An electrics cabinet of about 25 kg stands on a low open stand at the rear of a survey robot. Design the stand's side wall that carries the charging socket; it also gives a lashing point at the rear. Quantity: ten a year.

Datum: the middle of the stand's length, the lid's top and the wall's outer face.
- The cabinet's frame is welded on at height 88; it is 280 long.
- M6 screws hold the wall to the lid at −100, 0 and 100, 18 inboard.
- Charging socket: M40 thread, centre at −35 and height 46, with a 72 mm flange.
- Cross plates are welded between the two side walls at both ends.
- Lashing: a 195 kg robot braked at 0.8 g in a van, on two points, puts 765 N on this one.
- Rain drains off the lid under the cross plates. Up to 30 mm is free behind the frame's end.

One folded piece can be wall, foot and lashing point together. I cut it by laser from 3 mm mild steel, which welds readily to the frame and cross plates, and bend it once. The wall is 88 high and 280 long, and a 32 mm foot turns inward for the three M6 screws.

The rear edge runs on into a lug with a 12 mm eye, 23 mm beyond the frame's end. At least 6 mm of steel surrounds the eye, so 765 N shears 2 × 6 × 3 mm² at 21 MPa. The lug tapers upward into the wall, which leads the pull into the full sheet.

Two windows, 50 high with 12 mm corners, save weight. The 84 mm of solid wall between them takes the socket's 72 mm flange, with a 40.5 mm hole for its thread.

CAD program (CadQuery, mm):

```python
"""Socket side."""

import cadquery as cq

TUB_Y = 140
TUB_Z = 90
TUB_H = 197
TUB_T = 3
TUB_FLANGE = 32
LID_GAP = 2
FLANGE_HOLE_Y = 122
STAND_SCREW_XS = (260, 360, 460)
TUB_TOP = TUB_Z + TUB_H
LID_TOP = TUB_TOP + LID_GAP + TUB_T
FRAME_X = (220, 500)
FRAME_TUBE = (25, 40)
CAB_Z = 420
CHARGE_AT, CHARGE_D = (325, 338), 40
STAND_WINDOW_Z, STAND_WINDOWS, STAND_EYE, STAND_EYE_D = (20, 70), [(238, 284), (368, 482)], (511, 28), 12  # the stand is open, and has a lashing eye at each rear corner
CLEAR = {3: 3.4, 4: 4.5, 5: 5.5, 6: 6.6, 8: 9, 10: 11, 12: 13.5, 16: 17.5}

SIDE_VIEW = "XZ"  # x to the right, y up, z toward the near side
STAND_H = CAB_Z - FRAME_TUBE[1] - LID_TOP
FRAME_MID, FRAME_L = sum(FRAME_X) / 2, FRAME_X[1] - FRAME_X[0]


def stand_lug():
    tip = STAND_EYE[0] - FRAME_MID + STAND_EYE_D
    return (
        cq.Workplane(SIDE_VIEW)
        .polyline([(FRAME_L / 2, 4 * TUB_T), (tip, 4 * TUB_T), (tip, STAND_EYE[1] + 6), (FRAME_L / 2, STAND_H - 10)])
        .close()
        .extrude(-TUB_T)
        .edges("|Y").edges(">X").edges("<Z").fillet(8)
        .edges("|Y").edges(">X").edges(">Z").fillet(12)
    )


def stand_side(windows):
    """The near side."""
    side = (
        cq.Workplane("YZ")
        .moveTo(0, STAND_H)
        .lineTo(0, 2 * TUB_T)
        .tangentArcPoint((2 * TUB_T, 0), relative=False)
        .lineTo(TUB_FLANGE, 0)
        .lineTo(TUB_FLANGE, TUB_T)
        .lineTo(2 * TUB_T, TUB_T)
        .tangentArcPoint((TUB_T, 2 * TUB_T), relative=False)
        .lineTo(TUB_T, STAND_H)
        .close()
        .extrude(FRAME_L / 2, both=True)
        .union(stand_lug())
    )
    eye = (
        cq.Workplane(SIDE_VIEW)
        .center(STAND_EYE[0] - FRAME_MID, STAND_EYE[1])
        .circle(STAND_EYE_D / 2)
        .extrude(-TUB_T)
    )
    side = side.cut(eye)
    z0, z1 = STAND_WINDOW_Z
    for x0, x1 in windows:
        window = (
            cq.Workplane(SIDE_VIEW)
            .center((x0 + x1) / 2 - FRAME_MID, (z0 + z1) / 2)
            .rect(x1 - x0, z1 - z0)
            .extrude(-TUB_T)
            .edges("|Y")
            .fillet(12)
        )
        side = side.cut(window)
    screws = (
        cq.Workplane("XY")
        .pushPoints([(x - FRAME_MID, TUB_Y - FLANGE_HOLE_Y) for x in STAND_SCREW_XS])
        .circle(CLEAR[6] / 2)
        .extrude(TUB_T)
    )
    return side.cut(screws)


def make_socket_side():
    socket = (
        cq.Workplane(SIDE_VIEW)
        .center(CHARGE_AT[0] - FRAME_MID, CHARGE_AT[1] - LID_TOP)
        .circle((CHARGE_D + 0.5) / 2)
        .extrude(-TUB_T)
    )
    return stand_side(STAND_WINDOWS).cut(socket)


result = make_socket_side()
```
